Each corner of a washer's tank stands on a sheet-steel angle leg, 1.5 mm thick. I need the piece that joins leg to tank. It is welded under the flat 1.2 mm floor and sits inside the angle.

Take the leg's outer corner and the floor's underside as datums. Each leg face has two M6 screws, 22 mm below the floor, 22 and 62 mm from the corner. The leg ends 4 mm below the floor. The tank's end panel stands on the floor 32 to 33 mm outside one leg face. The long wall stands 42 to 43 mm outside the other.

Each leg normally carries 500 N, and 1,000 N on an uneven floor. The thin floor alone shouldn't take that. The corners are mirror images of each other. Quantity: 16,000 a year.

A thrust of 1,000 N in the middle of a 1.2 mm floor would dent it, so this piece carries the load out towards the upright panels. It is an angle, 34 mm deep with 72 mm faces, whose top edges fold outward over the end of the leg.

The folded flanges reach 33.5 mm beyond the leg's faces. That puts one right under the end panel. The other stops about 8 mm short of the long wall, because I keep both alike: the piece is then symmetrical and one stamping fits all four corners. At 16,000 a year that pays for the tool.

It is 2 mm DC01. The inside bend radius of 2 mm fits in the 4 mm above the leg. Four 7 mm holes take the M6 screws, with 8.5 mm of metal below them.

The model, in OpenSCAD:

```openscad
// Leg bracket. x points down from the floor's underside. The bracket's own outer corner lies along the x axis, 1.5 mm inside the outer faces of the leg.
// Its flanges carry the leg's thrust out to the end panel and towards the long wall.

$fn = 96;

LEG_T = 1.5;
PLATE = 2;
M6_HOLE = 7;
LEG_H = 610;
TOP_SCREWS = [22, 62];
TOP_SCREW_Z = 588;
BRACKET_W = 72;
BRACKET_H = 34;
BRACKET_REACH = 35;

bend = 2 * PLATE;
heel = 3 * PLATE;
eps = 0.01;

// A rectangle from the origin, with the corner there rounded to radius r.
module rounded_corner(a, b, r) {
    polygon(concat(
        [[a, 0], [a, b], [0, b]],
        [for (q = [180 : 360 / $fn : 270]) [r + r * cos(q), r + r * sin(q)]]
    ));
}

// A length of bent sheet of gauge t and inside radius t. Its legs reach a along x and b along y, measured outside.
module fold(a, b, t, length) {
    linear_extrude(length)
        difference() {
            rounded_corner(a, b, 2 * t);
            translate([t, t]) rounded_corner(a, b, t);
        }
}

module side() {
    difference() {
        translate([0, heel, PLATE])
            rotate([-90, 0, 0])
                fold(BRACKET_H, BRACKET_REACH + PLATE, PLATE, BRACKET_W - heel);
        for (y = TOP_SCREWS)
            translate([LEG_H - TOP_SCREW_Z, y - LEG_T, -eps])
                cylinder(d = M6_HOLE, h = PLATE + 2 * eps);
    }
}

union() {
    side();
    mirror([0, 1, -1]) side();
    // The heel runs eps into both sides.
    translate([bend, 0, 0])
        rotate([90, 0, 90])
            fold(heel + eps, heel + eps, PLATE, BRACKET_H - bend);
}
```
